- Left side wall of a floor cabinet; it carries one edge of the deck and two pumps. 40 a year.
- Datum: inner face x = 0, inboard positive; cabinet middle y = 0, front negative; room floor z = 0.
- Floor pan: top at z = 27, rim down to z = 15. Its joint with the wall must hold liquid up to z = 91.
- Front frame: face at y = -290, with returns reaching back to y = -270. The cabinet ends at y = 290.
- Back wall: welded on at y = 160.
- Deck: rests at z = 765 on a strip 24 wide and 510 long, centred on x = 13.5, y = 0. Its M6 studs point down at y = -220, 0 and 235.
- Outer skin: a shallow box 580 deep, welded to the outside.
- Pump shelves: M4 screws from inside at y = -252, -192, -90 and -30, each at z = 380 and 408. Each pump weighs about 4 kg, 94 mm inboard.
- Solvent spills possible; indoor air.

The wall has to weld tight at the bottom and give the deck a seat at the top. One 1.5 mm sheet of DC01 does both: laser cut, folded once, welded and powder coated.

The top edge folds inboard to x = 26.5, which covers the whole 24 mm strip. It runs from y = -266 to 266, so it carries the strip over its full length. The stud holes are 8 mm, giving the M6 studs 1 mm of play all round when the deck is lowered on.

Each pump hangs 94 mm inboard, so it pulls its upper screws away from the wall. Sheet of 1.5 mm is too thin to tap for that, so the eight shelf holes are 5.4 mm for M4 clinch nuts. Below the fold the wall is plain and 580 mm deep, which leaves straight edges to weld to floor, frame and skin.

CAD program (build123d, mm):

```python
"""Left wall."""

from build123d import *

UP = (0, 0, 1)
DOWN = (0, 0, -1)
RIGHT = (1, 0, 0)
BACK = (0, 1, 0)
ORIGIN = (0, 0, 0)
CUT = Mode.SUBTRACT
THIN, THICK = 1.5, 2
CLINCH_HOLE = 5.4
CAB_W, CAB_D, CAB_Z, SKIN = 824, 580, 15, 19
INNER_X = CAB_W / 2 - SKIN - THIN
RETURN = 20
TOP_FLANGE = 28
DECK_Z = 770
UNDER_DECK = DECK_Z - THICK
CLEAT, CLEAT_X, CLEAT_STUDS = (24, 510, 3), 378, [(0, -220), (0, 0), (0, 235)]
WALL_TOP = UNDER_DECK - CLEAT[2]
WALL_BOND_AT = (60, 694)
PUMPS = [(-298, -222, -1, 0), (-298, -60, -1, -40), (344, 85, 1, 180)]
PUMP_Z = 298
SHELF_SCREWS = [(y, z) for y in (-30, 30) for z in (82, 110)]


def facing(at, way, across=None):
    """A place whose z points along way."""
    return Location(Plane(origin=at, x_dir=across or (BACK if abs(way[0]) > 0.9 else RIGHT), z_dir=way))


def level(points, z, about=(0, 0)):
    return [(about[0] + x, about[1] + y, z) for x, y in points]


def block(x0, x1, y0, y1, z0, z1, mode=Mode.ADD):
    with Locations(((x0 + x1) / 2, (y0 + y1) / 2, (z0 + z1) / 2)):
        Box(abs(x1 - x0), abs(y1 - y0), abs(z1 - z0), mode=mode)


def boss(d, length, points=(ORIGIN,), way=UP, mode=Mode.ADD):
    with Locations(*[facing(p, way) for p in points]):
        Cylinder(d / 2, length, align=(Align.CENTER, Align.CENTER, Align.MIN), mode=mode)


def drill(d, depth, points=(ORIGIN,), way=UP):
    boss(d, depth, points, way, CUT)


def section(plane, line, t, r):
    """The section of a sheet, t thick, that lies on the left of a line, with bends of inside radius r."""
    points = [Vector(*p) for p in line]
    ways = [(b - a).normalized() for a, b in zip(points, points[1:])]
    lefts = [Vector(-w.Y, w.X) for w in ways]
    edges = [Edge.make_line(points[k], points[k] + lefts[k] * t) for k in (0, -1)]
    for off in (0, t):
        last = points[0] + lefts[0] * off
        for k in range(1, len(ways)):
            a, b = lefts[k - 1], lefts[k]
            reach = r + t if ways[k - 1].cross(ways[k]).Z > 0 else -r
            centre = points[k] + (a + b) * (reach / (1 + a.dot(b)))
            arc = [centre + n * (off - reach) for n in (a, (a + b).normalized(), b)]
            edges += [Edge.make_line(last, arc[0]), Edge.make_three_point_arc(*arc)]
            last = arc[2]
        edges.append(Edge.make_line(last, points[-1] + lefts[-1] * off))
    return plane * Face(Wire(edges))


def fold(plane, line, t, start, end, r=None):
    """Folded sheet, from start to end along the plane's normal."""
    extrude(section(plane.offset(start), line, t, r or t), amount=end - start, dir=plane.z_dir)


def shelf_holes(side, x):
    return [(x, y + dy, PUMP_Z + dz) for _, y, wall, _ in PUMPS if wall == side for dy, dz in SHELF_SCREWS]


side = -1

flange = CAB_D / 2 - RETURN - 4
with BuildPart() as p:
    fold(Plane.XZ, [(side * THIN, CAB_Z), (side * THIN, WALL_TOP), (side * (THIN - TOP_FLANGE), WALL_TOP)][::side], THIN, -flange, flange)
    block(0, side * THIN, -CAB_D / 2, CAB_D / 2, CAB_Z, WALL_TOP - 4)
    drill(CLINCH_HOLE, THIN, shelf_holes(side, 0), (side, 0, 0))
    drill(8, THIN, level(CLEAT_STUDS, WALL_TOP, (side * (CLEAT_X - INNER_X), 0)), DOWN)
    if side > 0:
        drill(4, THIN, [(0, *WALL_BOND_AT)], RIGHT)  # earth stud

result = p.part
```
